On the front of an indexing head, a seal cover has to sit 11 mm ahead of the body's 114 mm boss, and this part fills the distance around a 71 mm spindle collar that turns inside it. Six 1/4 in screws on a 92 mm circle pass through from cover to body. The boss has its own face groove with an O-ring, but the cover's rear face is plain, and both joints must keep oil in and flood coolant out; we build 1,200 heads a year.

This is a plain ring under clamping load only, so free-cutting steel, turned, drilled and blackened, is enough. It is 106 mm across and 11 mm thick. The 75 mm bore leaves 2 mm all round the turning collar.

Since the cover's face is plain, the front joint's groove has to be here. It is 2.5 mm wide and 1.35 mm deep on a mean diameter of 80.8 mm, and squeezes a 1.78 mm cord by 24 %. That diameter fits between bore and screws: 1.65 mm of metal remains inside the groove, and just under 1 mm between it and the 6.8 mm screw holes. The rear face stays flat, as the O-ring in the boss seals against it.

CAD program (build123d, mm):

```python
"""Spindle spacer."""

from build123d import *

CLEAR_1_4 = 6.8
COLLAR_D = 71
COVER_D = 106
COVER_CIRCLE = 92
SPACER_T = 11
FACE_GLAND_D, FACE_GLAND_W, FACE_GLAND_DEPTH = 80.8, 2.5, 1.35


def outline(points, plane=Plane.XY):
    """A sketch through corners (u, v) or (u, v, radius)."""
    with BuildSketch(plane) as sketch:
        with BuildLine():
            Polyline([p[:2] for p in points], close=True)
        make_face()
        for u, v, radius in (p for p in points if len(p) == 3):
            fillet(sketch.vertices().sort_by_distance((u, v, 0))[0], radius)
    return sketch.sketch


def turned(*points, plane=Plane.XZ):
    """Revolves a half section through corners (diameter, z) or (diameter, z, chamfer)."""
    with BuildSketch(plane) as section:
        add(outline([(p[0] / 2, p[1]) for p in points]))
        for d, z, size in (p for p in points if len(p) == 3):
            chamfer(section.vertices().sort_by_distance((d / 2, z, 0))[0], size)
    revolve(section.sketch, Axis(plane.origin, plane.y_dir))


def ring(outer, bore, length, at=(0, 0, 0), mode=Mode.ADD):
    with BuildSketch(Plane(at)) as section:
        Circle(outer / 2)
        Circle(bore / 2, mode=Mode.SUBTRACT)
    extrude(section.sketch, length, mode=mode)


with BuildPart() as spacer:
    turned((COLLAR_D + 4, 0), (COVER_D, 0, 0.5), (COVER_D, SPACER_T, 0.5), (COLLAR_D + 4, SPACER_T))
    ring(FACE_GLAND_D + FACE_GLAND_W, FACE_GLAND_D - FACE_GLAND_W, -FACE_GLAND_DEPTH, (0, 0, SPACER_T), Mode.SUBTRACT)
    with PolarLocations(COVER_CIRCLE / 2, 6):
        Hole(CLEAR_1_4 / 2)

result = spacer.part
```
